Two circuit boards stand 6 mm ahead of this support's rear face. With x from the machine's centre and z from the base plate's top, M4 screws fix it to side walls behind it at x -65.65 (z 93, 260) and 65.65 (z 110, 260), and to the base at x -36 and -6, 13.6 mm forward of the rear face; M3 board posts stand at x -45 (z 40, 78, 153, 266.5), x 6 (z 40, 153, 266.5) and x 23 and 63 (z 127, 247), with a cable mount at x 30, z 110. Connectors fill x below -53.5 up to z 79, a motor with its leads x above 17 up to z 95, and sensor leads cross x below -44 from z 162 to 188; 200 a year.

One folded sheet reaches all six fixing points. I use 5052-H32, 2 mm thick: it bends without cracking, is soft enough for clinched posts, and needs no coating in room air.

The outline follows the obstacles. Below z 102 the web is only 65 mm wide, from x -51 to 14, between connectors and motor. Above that it spreads to x 71.5 behind the second board. Two ears, 14 mm high, reach the left wall.

A notch in the left edge lets the sensor leads through. It is open at the side, so the support comes off without threading plugs, and it is 2 mm larger than the leads' way, so that they don't rub on its edge.

The foot folds forward with a 2 mm inside radius. Posts and the cable mount's nut clinch into 4.2 mm holes, and the M4 screws pass through 5 mm ones, which takes up bending error.

The part in FreeCAD (millimetres):

```python
"""Board carrier. Its rear face lies on y = 0 and its foot on z = 0."""

import math

import FreeCAD as App
import Part
from FreeCAD import Vector

DOWN = Vector(0, 0, -1)
REAR = Vector(0, 1, 0)
SIDES = (-1, 1)
SHEET = 1
FRONT_HOLE_X = -45
FRONT_HOLE_Z = (118, 344.5)
SIDE_T, OUTER_X = 12.7, 72
INNER_X = OUTER_X - SIDE_T
EDGE_X = INNER_X + SIDE_T / 2
FRAME_FRONT = 3
PLATE_T, BASE_Z = 16, 62
BASE_TOP = BASE_Z + PLATE_T
BOARD_T = 1.6
COVER_STANDOFF_L = 15
CLINCH_D = 4.2
CLINCH_L = 6
BOARD_FRONT = SHEET + COVER_STANDOFF_L
BOARD_REAR = BOARD_FRONT + BOARD_T
CARRIER_T, CARRIER_REAR = 2, BOARD_REAR + CLINCH_L
DRIVER_X, DRIVER_Z, DRIVER_MARGIN = (18, 68), (200, 330), 5
COVER_POSTS = [(FRONT_HOLE_X, z) for z in FRONT_HOLE_Z]
CONTROL_POST_X, CONTROL_POST_Z = 6, (156, 231)
CONTROL_POSTS = [(FRONT_HOLE_X, z) for z in CONTROL_POST_Z] + [(CONTROL_POST_X, z) for z in (*FRONT_HOLE_Z, CONTROL_POST_Z[1])]
DRIVER_POSTS = [(x - side * DRIVER_MARGIN, z - end * DRIVER_MARGIN) for side, x in zip(SIDES, DRIVER_X) for end, z in zip(SIDES, DRIVER_Z)]
CARRIER_X, CARRIER_EAR_X, CARRIER_EAR_H, CARRIER_STEP_Z, CARRIER_TOP = (-51, 14), 71.5, 14, 180, 351
CARRIER_SCREW_Z = {-1: (171, 338), 1: (188, 338)}
CARRIER_FOOT_SCREWS = [(-36, 10), (-6, 10)]
CARRIER_HOLE = 5
LEAD_NOTCH_X, LEAD_NOTCH_Z = -44, (240, 266)  # open to the left, so that board and carrier come off past the sensor leads
NOTCH_MARGIN = 2
ENCODER_MOUNT = (30, 188)


def drill(shape, points, out, d, depth):
    """Holes into a face, with out as its outward direction."""
    return shape.cut([Part.makeCylinder(d / 2, depth, Vector(*point), -out) for point in points])


def patch(u, v):
    """A rectangle of the carrier's sheet, between two pairs of coordinates in x and z."""
    return Part.makeBox(u[1] - u[0], CARRIER_T, v[1] - v[0], Vector(u[0], -CARRIER_T, v[0]))


def lead_notch(margin=0):
    """The way of the sensor leads to the front, with z from 78 mm below the base plate's top."""
    return patch((-OUTER_X, LEAD_NOTCH_X + margin), [z + end * margin for end, z in zip(SIDES, LEAD_NOTCH_Z)])


def carrier_web():
    """The carrier's upright part with its holes, with z from 78 mm below the base plate's top; it is lowered onto the foot at the end."""
    bottom = BASE_TOP + 2 * CARRIER_T
    web = patch(CARRIER_X, (bottom, CARRIER_TOP))
    parts = [patch((CARRIER_X[0], CARRIER_EAR_X), (CARRIER_STEP_Z, CARRIER_TOP))]
    for z in CARRIER_SCREW_Z[-1]:
        parts.append(patch((-CARRIER_EAR_X, 0), [z + way * CARRIER_EAR_H / 2 for way in SIDES]))
    web = web.multiFuse(parts).removeSplitter()
    web = web.cut(lead_notch(NOTCH_MARGIN))
    # all corners except the two at the bend
    corners = [
        e for e in web.Edges
        if abs(e.CenterOfMass.y + CARRIER_T / 2) < 0.01 and e.CenterOfMass.z > bottom + 0.01
    ]
    web = web.makeFillet(2, corners)
    posts = [*COVER_POSTS, *CONTROL_POSTS, *DRIVER_POSTS, ENCODER_MOUNT]
    web = drill(web, [(x, 0, z) for x, z in posts], REAR, CLINCH_D, CARRIER_T)
    screws = [(side * EDGE_X, 0, z) for side in SIDES for z in CARRIER_SCREW_Z[side]]
    return drill(web, screws, REAR, CARRIER_HOLE, CARRIER_T)


bend = 2 * CARRIER_T


def foot_point(y, z):
    return Vector(CARRIER_X[0], y, z)


def bend_arc(radius):
    """A quarter circle from the foot up to the web."""
    reach = radius * math.sqrt(0.5)
    return Part.Arc(
        foot_point(-bend, bend - radius),
        foot_point(-bend + reach, bend - reach),
        foot_point(-bend + radius, bend),
    ).toShape()


front = FRAME_FRONT - CARRIER_REAR
profile = Part.Wire([
    Part.makeLine(foot_point(front, 0), foot_point(-bend, 0)),
    bend_arc(bend),
    Part.makeLine(foot_point(0, bend), foot_point(-CARRIER_T, bend)),
    bend_arc(bend - CARRIER_T),
    Part.makeLine(foot_point(-bend, CARRIER_T), foot_point(front, CARRIER_T)),
    Part.makeLine(foot_point(front, CARRIER_T), foot_point(front, 0)),
])
foot = Part.Face(profile).extrude(Vector(CARRIER_X[1] - CARRIER_X[0], 0, 0))
foot = drill(foot, [(x, y - CARRIER_REAR, 0) for x, y in CARRIER_FOOT_SCREWS], DOWN, CARRIER_HOLE, CARRIER_T)

web = carrier_web().translated(Vector(0, 0, -BASE_TOP))
carrier = web.fuse(foot).removeSplitter()

result = carrier
Part.show(result)
```
